- The strap spool of a patient hoist turns on this part, which itself stands still.
- Datum: inner face of the front side plate, on the axis. Millimetres.
- Two side plates, each 4 thick, have their inner faces at 0 and 62. They are bored to suit.
- The spool, 60 long, brings two ball bearings of 20 bore and 7 width, flush with its ends, and the spacers between them.
- It is put in from the rear, through the spool, once the spool lies between the plates.
- Batteries lie flat against the rear plate's outer face at 66; nothing may stand out there. In front, the hoist's motor passes across the shaft's end and leaves 4.5 free.
- The strap pulls at the spool's middle: 2,000 N in use, and an estimated 8,000 N if the safety catch stops a fall. The catch then also pushes on the spool's rear end with an estimated 10,500 N.
- It must not work loose. 60 a year.

Entry from the rear with nothing standing out there means that the shaft must be held from the front only. So it has one step: 20 mm through the rear plate, spool and bearings, then 12 mm through the front plate. The shoulder rests on the front plate's inner face, and a clip in a groove outside it holds the shaft. The end stands out 3.6 mm there, which clears the motor. At the rear it ends at 65.8 mm, just inside the plate's face.

In a fall the strap puts 4,000 N on each bearing, and the catch puts nearly all its 10,500 N on the rear one. With 6.5 mm from bearing to plate middle, 14,500 N at most bend the 20 mm part to 120 MPa. The front plate takes half the strap's pull and, as the catch pushes 9 mm from the rear plate's middle on a span of 66 mm, up to 1,400 N of that push: about 5,400 N shear the 12 mm end at 48 MPa.

C45 bar carries that with a wide margin and turns cleanly. The shaft is zinc plated, with the bearing seat masked to keep its size.

The model, in OpenSCAD:

```openscad
// Spool shaft.

$fn = 96;

CHASSIS_T = 4;
CHASSIS_IN = 31;
CHASSIS_OUT = CHASSIS_IN + CHASSIS_T;
SPOOL_BEARING = [20, 32, 7, 23.8];
SHAFT_END = 12;

body = SPOOL_BEARING[0];
end = SHAFT_END;
groove = 10;
width = 1.3;

clip = -CHASSIS_T - 0.1;

function toward(from, to, distance) = from + distance * (to - from) / norm(to - from);

// A turned piece through points [diameter, z]; a third number chamfers that corner.
module turned(points) {
    n = len(points);
    spots = [for (p = points) [p[0] / 2, p[1]]];
    corners = [
        for (k = [0 : n - 1])
            let (around = [spots[(k + n - 1) % n], spots[(k + 1) % n]])
            each len(points[k]) > 2
                ? [for (other = around) toward(spots[k], other, points[k][2])]
                : [spots[k]]
    ];
    rotate_extrude() polygon(corners);
}

turned([
    [0, clip - 3.5],
    [end, clip - 3.5, 0.5],
    [end, clip - width],
    [groove, clip - width],
    [groove, clip],
    [end, clip],
    [end, 0],
    [body, 0, 0.5],
    [body, CHASSIS_IN + CHASSIS_OUT - 0.2, 0.5],
    [0, CHASSIS_IN + CHASSIS_OUT - 0.2]
]);
```
